On a floor robot's squeegee, a rubber blade is held against a curved plastic core by a strap in two lengths, drawn together by an over-centre latch. This is the longer length. The blade's outer face has a 770 mm radius; the core behind it stands from 25 to 50 mm above the floor, with a beam on top at 50. Angles count from straight behind. A 4.2 mm screw clamps the left end at 32.1 degrees, 36 mm up. Two 5 mm pegs poke through at 17.5 degrees left and right, 32 mm up. The latch is welded on at the right and needs its gap to begin at 25.5 degrees. A small wheel's fork is welded on straight behind, at 0 degrees, which is 53 mm to the right of this length's own middle. Dirty water runs over it all day, and each of the year's 200 machines takes one.

A strap pulled round a curve presses inward along its whole length, so one latch can replace a row of screws. It has to be thin, weldable and rustproof: 1.5 mm stainless 304, laser-cut flat and rolled to 770 mm radius, so that it lies on the blade without springing off. It is passivated after welding.

It covers 19 to 49 mm above the floor. The top stays 1 mm under the beam. The lower edge reaches 6 mm below the core and backs the rubber, with the last 19 mm left free to wipe.

The left end, at 33.4 degrees, has a 4.5 mm hole for its screw. From there the band must slide as the latch closes, so the pegs pass through slots 18 mm long and 6 mm high, which give 6.5 mm each way. It is nearly 800 mm long, and its edges are dressed by hand.

The model, in FreeCAD:

```python
"""Long band."""

import math

import FreeCAD as App
import Part
from FreeCAD import Vector

SIDES = (-1, 1)
Z = Vector(0, 0, 1)
BLADE_Y = -450
BLADE_R = 770
BLADE_THICK = 4
REAR_CENTRE = BLADE_Y + BLADE_R
BAND_THICK, BAND_Z, BAND_ARC, LATCH_GAP, CLAMP_ANGLE, PEG_ANGLE = 1.5, (19, 49), 33.4, (25.5, 27), 32.1, 17.5
BAND_SCREW_Z = 36


def facing(origin, way):
    """An upright plane that looks that way, with its own y upward."""
    return App.Placement(origin, App.Rotation(Z.cross(way), Z, way, "ZYX"))


def bearing(angle):
    return Vector(math.sin(math.radians(angle)), math.cos(math.radians(angle)), 0)


def on_arc(centre_y, radius, angle, z):
    """A plane on an arc that bows to the rear; the angle runs from straight behind toward the right."""
    out = bearing(180 - angle)
    return facing(Vector(0, centre_y, z) + out * radius, out)


def peg(d, start, end, plane):
    """A cylinder along a plane's normal."""
    return Part.makeCylinder(d / 2, end - start, Vector(0, 0, start)).transformed(plane.toMatrix())


def rounded_block(size, radius, start, end, plane):
    length, width = size
    block = Part.makeBox(length, width, end - start, Vector(-length / 2, -width / 2, start))
    uprights = [e for e in block.Edges if e.BoundBox.ZLength > (end - start) / 2]
    return block.makeFillet(radius, uprights).transformed(plane.toMatrix())


def bow(centre_y, radii, zs, angles):
    """A strip rolled about an upright axis."""
    out = bearing(180 - angles[0])
    corners = [(radii[0], zs[0]), (radii[1], zs[0]), (radii[1], zs[1]), (radii[0], zs[1])]
    points = [Vector(0, centre_y, z) + out * r for r, z in corners]
    profile = Part.Face(Part.makePolygon(points + points[:1]))
    return profile.revolve(Vector(0, centre_y, 0), Z, angles[1] - angles[0])


CLAMP_SEATS = [on_arc(REAR_CENTRE, BLADE_R - BLADE_THICK, s * CLAMP_ANGLE, BAND_SCREW_Z) for s in SIDES]
PEG_SEATS = [on_arc(REAR_CENTRE, BLADE_R - BLADE_THICK, s * PEG_ANGLE, BAND_SCREW_Z - 4) for s in SIDES]
radii = (BLADE_R, BLADE_R + BAND_THICK)
zs = BAND_Z
angles = (-BAND_ARC, LATCH_GAP[0])

strip = bow(REAR_CENTRE, radii, zs, angles)
for seat in CLAMP_SEATS:
    strip = strip.cut(peg(4.5, -1, 9, seat))
for seat in PEG_SEATS:
    strip = strip.cut(rounded_block((18, 6), 2.5, -1, 9, seat))

result = strip
Part.show(result)
```
